In a chip-printing machine, a robot's hand can only take a 300 mm wafer once it has been raised off its electrostatic chuck. This part carries the wafer on top of a small lifter.

Heights are from the chuck's face, up positive.
- Chuck: 12 mm thick, with three 5 mm through holes evenly spaced on a 70 mm circle
- Below it: a round well, 100 mm across, with its floor at -70 mm
- Lifter: flat top 20 mm across on the well's axis, at -34 mm when parked; stroke 13 mm; the part is glued onto it
- Contact with the wafer: at -1 mm parked, +12 mm raised
- Two chuck leads at 3 kV climb the well 46 mm from its axis
- Load: a wafer of 0.13 kg; the lifter pushes with 20 N, or 45 N at peak if the chuck hasn't let go
- Vacuum, 22 °C; no metal may touch the wafer
- 40 a year

The wafer needs three points of support through the chuck's holes, without metal and close to leads at 3 kV. Alumina is hard and insulates. At 40 a year I machine it from a pressed blank before firing, which needs no shaped mould, then lap the underside and the pins' tips.

- **Pins:** three, 4 mm across, which leaves 0.5 mm all round in the 5 mm holes. If one pin takes the whole 45 N, it carries 45 / 12.6 mm² = 3.6 MPa.
- **Height:** 33 mm in all, from the lifter's top at -34 mm to the parked tips at -1 mm.
- **Disc:** 82 mm across, so its edge stays 5 mm from the centre line of the leads. It is 5 mm thick; raised, its top is at -16 mm, 4 mm under the chuck.
- **Weight:** about 0.11 kg. With the wafer that is 0.24 × 9.81 = 2.4 N of the lifter's 20 N.

The model, in CadQuery:

```python
"""Pin spider. z = 0 is the disc's underside, which lies 34 mm below the chuck's face when parked; the pins point up."""

import cadquery as cq

CHUCK = (306, 12)
PIN_CIRCLE = 70
PIN_D = 4
PIN_PARK = 1
PIN_WELL = (100, 58)

result = (
    cq.Workplane("XY")
    .circle((PIN_CIRCLE + 12) / 2)
    .extrude(5)
    .faces(">Z")
    .workplane(origin=(0, 0, 0))
    .polarArray(PIN_CIRCLE / 2, 0, 360, 3)
    .circle(PIN_D / 2)
    .extrude(PIN_WELL[1] + CHUCK[1] - PIN_PARK - 36 - 5)
)
```
